Coolant and chips from a band saw fall into a long sheet tray. Its end below the vise needs a wall, which also props the vise and serves for lifting the saw.

Heights count from the tray's underside, widths from its middle.

- Tray: 2 mm sheet, 566 mm wide at the floor and 650 mm at the rim, 62 mm high. Its lower bends have an outside radius of 4 mm. The joint must be tight.
- Coolant may stand up to 20 mm high; an overflow elsewhere drains the rest.
- Vise strap: 105 mm wide, flat on the wall's inner face, with its middle 143 mm toward the operator. Two M8 bolts hold it, 36 mm to either side of that and 39 mm up. It bears down with up to 600 N.
- Lifting: the dry saw weighs 186 kg and hangs from two points at each end of the tray. Two opposite points may carry it all.
- Hands and slings touch the edges.
- 1,500 a year.

The wall is a flat plate of 2 mm DC01, as thick as the tray it is welded to. It has the tray's own outline, with 4 mm corners that follow the bends, so the seam has no gaps to fill. Laser cutting gives outline and holes in one go.

Two sling holes of 19 mm lie 212 mm from the middle and 32 mm up. Their lower edges are at 22.5 mm, above the highest coolant, and the nearer one clears the strap by 7 mm. If two holes carry the saw, each takes 912 N. The 20.5 mm of sheet above it then shears at 912 / (2 × 20.5 × 2) = 11 MPa. That holds for an upright pull only. A sling that leans 30° inward along the tray also draws the wall in with 912 × tan 30° = 527 N at the hole's upper edge, 41.5 mm above its lower seam. On some 80 mm of sheet that makes 527 × 41.5 × 6 / (80 × 2²) = 410 MPa, and DC01 yields at 280 MPa or less. So the saw must hang from a spreader frame as long as the tray. The frame must also be wide enough to keep the slings clear of the saw's bow, which overhangs the holes on the operator's side; a lean across the tray pulls along the wall and doesn't bend it.

The strap's bolts pass through 9 mm holes at 107 and 179 mm. Each presses on the sheet with 300 / (8 × 2) = 19 MPa. A second pair of such holes, at 25 and 97 mm on the other side, is spare.

The outer edges and the sling holes are broken by 0.3 mm, for hands. That is not enough for a loaded textile sling, which the 2 mm sheet would cut, so each sling hangs on a 1.5 t bow shackle. Its 13 mm pin passes the hole and presses on the 1.4 mm of sheet between the broken edges with 912 / (13 × 1.4) = 50 MPa. Its bow is 43 mm long inside, which leaves the sling 43 − 20.5 = 22.5 mm above the rim. The saw's manual must ask for these shackles along with the frame.

Left sharp, the two upper corners would be points of 56°, at the rim where hands reach. They are rounded to a radius of 1 mm; the laser does that in the same cut.

CAD program (FreeCAD, mm):

```python
"""Tray vise end."""

import math
import FreeCAD as App
import Part
from FreeCAD import Vector

X = Vector(1, 0, 0)
SIDES = (-1, 1)
EDGE_BREAK, FINGER_HOLE_D = 0.3, 18  # cut edges that a hand meets are broken so far, also round holes from that size

CLEAR = {3: 3.4, 4: 4.5, 5: 5.5, 6: 6.6, 8: 9, 10: 11, 12: 12.5, 16: 16.5}
BASE_Z = 78
CABINET_H = 338
TRAY_W = 650
TRAY_FLOOR_W = 566
TRAY_H = 62
TRAY_T = 2
TRAY_Z = BASE_Z + CABINET_H
SLING_HOLE_D, SLING_HOLE_Y, SLING_HOLE_Z = (24, 19), 212, 32  # at the hinge end and at the vise end
STRAP_BOLTS_Y, SPARE_HOLES_Y, STRAP_BOLT_Z = (-179, -107), (25, 97), 455


def holes(diameter, places, way, depth):
    return [Part.makeCylinder(diameter / 2, depth, place, way) for place in places]


def tray_end(hole):
    corners = [
        Vector(0, -TRAY_W / 2, TRAY_H),
        Vector(0, -TRAY_FLOOR_W / 2, 0),
        Vector(0, TRAY_FLOOR_W / 2, 0),
        Vector(0, TRAY_W / 2, TRAY_H),
    ]
    end = Part.Face(Part.makePolygon(corners + corners[:1])).extrude(X * TRAY_T)
    floor_corners = [e for e in end.Edges if e.Length < TRAY_T + 0.1 and e.CenterOfMass.z < 0.1]
    end = end.makeFillet(4, floor_corners)
    rim_corners = [e for e in end.Edges if e.Length < TRAY_T + 0.1 and e.CenterOfMass.z > TRAY_H - 0.1]
    end = end.makeFillet(1, rim_corners)  # hands reach these points of 56 degrees
    return end.cut(holes(hole, [Vector(0, b * SLING_HOLE_Y, SLING_HOLE_Z) for b in SIDES], X, TRAY_T))


def vise_end_panel():
    end = tray_end(SLING_HOLE_D[1])
    return end.cut(holes(CLEAR[8], [Vector(0, y, STRAP_BOLT_Z - TRAY_Z) for y in STRAP_BOLTS_Y + SPARE_HOLES_Y], X, TRAY_T))


panel = vise_end_panel()
thickness = TRAY_T

rims = [e for e in panel.Edges if e.Length > (math.pi * FINGER_HOLE_D if len(e.Vertexes) == 1 else thickness + 0.1)]
result = panel.makeChamfer(EDGE_BREAK, rims)
Part.show(result)
```
